In a load break switch, the main contact fingers let go of a 16 mm pin first; four arcing fingers per pole must hold on for at least 5 mm more and then draw the 630 A arc. They share a cup of 44 mm bore with the main fingers. From its floor, they rest on a 16 mm rod that ends at 7 mm, with its edge rounded from 5 mm on, and the main fingers touch the pin at 35 mm. Combs 1.5 mm thick at 14.5 and 24.5 mm have slots 2.2 mm wide and a 24 mm root. Garter springs of 4 mm cord sit at 6.5 and 32.5 mm on a 37 mm circle. A screening ring with a 32 mm bore covers the mouth from 39 to 43 mm, and nothing may stand out beyond it. Yearly quantity: 9,600.

An arc would burn copper away, so this finger is tungsten-copper. That is hard to cut but can be pressed flat from powder, sintered and infiltrated to its final outline. Its 2 mm thickness suits both the pressing and the comb's slots.

To let go later, its front nose touches the pin at 40.5 mm, which is 5.5 mm beyond the main fingers. The tip ends at 42.5 mm, 0.5 mm inside the screening ring's outer face. The finger's shoulder stands at 38.5 mm and the ring begins at 39 mm, so the finger can slide 0.5 mm forward, and opening drags it that way: a tip that began flush with the ring would then stick out 0.5 mm into the open gap, while this one only comes flush.

The front must pass through the ring's 32 mm bore. There the back drops from 20 to 14.5 mm from the axis, which leaves 1.5 mm of room. The front nose has a radius of 2 mm, the distance from its touching point to the tip; the heel on the rod has 3.5 mm.

Behind the ring, notches for combs and garter springs let it sit in the same ring of slots as the main fingers. The outer corners are rounded, as edges would raise the electric field.

CAD program (CadQuery, mm):

```python
"""Arcing finger. Every fifth finger reaches through the shield ring: it makes first and breaks last.

x = 0 lies 19.5 mm from the cup's floor, and x runs toward that floor.
"""

import math

import cadquery as cq

FINGER_L = 38
FINGER_T = 2
FINGER_NOSE_R = 3.5
ARCING_LEAD = 4  # no more than the shield ring's thickness, as the shoulder can slide forward onto the ring
ARCING_NOSE_R = 2
ARCING_BACK = 14.5
FINGER_BELLY, FINGER_NOTCH, FINGER_BACK = 9, 12.5, 20  # from the pole's axis
COMB_AT = 5
COMB_T = 1.5
GARTER_AT, GARTER_R, GARTER_D = 13, 18.5, 4
FIXED_D = 16


def both(point):
    return [point, (-point[0], point[1])]


def finger(front, nose_x, nose_r):
    """A bridge from the rod's head to the fixed pin, notched for two garters and two combs; y is the distance from the pole's axis."""
    heel = (FINGER_L / 2 - FINGER_NOSE_R, FIXED_D / 2 + FINGER_NOSE_R)
    nose = (nose_x, FIXED_D / 2 + nose_r)
    # where the two rounds meet the belly
    heel_end = heel[0] - math.sqrt(FINGER_NOSE_R**2 - (heel[1] - FINGER_BELLY) ** 2)
    nose_end = nose[0] + math.sqrt(nose_r**2 - (nose[1] - FINGER_BELLY) ** 2)

    garters = (
        cq.Workplane("XY")
        .pushPoints(both((GARTER_AT, FINGER_BACK)))
        .slot2D(2 * (FINGER_BACK - GARTER_R) + GARTER_D, GARTER_D, 90)
        .extrude(FINGER_T)
    )
    combs = (
        cq.Workplane("XY")
        .pushPoints(both((COMB_AT, FINGER_BELLY)))
        .slot2D(2 * (FINGER_NOTCH - FINGER_BELLY), COMB_T + 0.5, 90)
        .extrude(FINGER_T)
    )
    bridge = (
        cq.Workplane("XY")
        .polyline([
            (FINGER_L / 2, FINGER_BACK),
            (-FINGER_L / 2, FINGER_BACK),
            *[(x, y) for x, y, _ in front],
            (nose[0] - nose_r, nose[1]),
        ])
        .threePointArc((nose[0], FIXED_D / 2), (nose_end, FINGER_BELLY))
        .lineTo(heel_end, FINGER_BELLY)
        .threePointArc((heel[0], FIXED_D / 2), (FINGER_L / 2, heel[1]))
        .close()
        .extrude(FINGER_T)
        .cut(garters)
        .cut(combs)
    )
    for x, y, radius in front:
        corner = cq.selectors.NearestToPointSelector((x, y, FINGER_T / 2))
        bridge = bridge.edges("|Z").edges(corner).fillet(radius)
    return (
        bridge.edges("|Z")
        .filter(lambda e: min(abs(e.Center().y - y) for y in (FINGER_BELLY, FINGER_BACK)) < 1e-3)
        .fillet(FINGER_T / 2)
    )


end = -FINGER_L / 2 - ARCING_LEAD

result = finger([(-FINGER_L / 2, ARCING_BACK, 1), (end, ARCING_BACK, 2)], end + ARCING_NOSE_R, ARCING_NOSE_R)
```
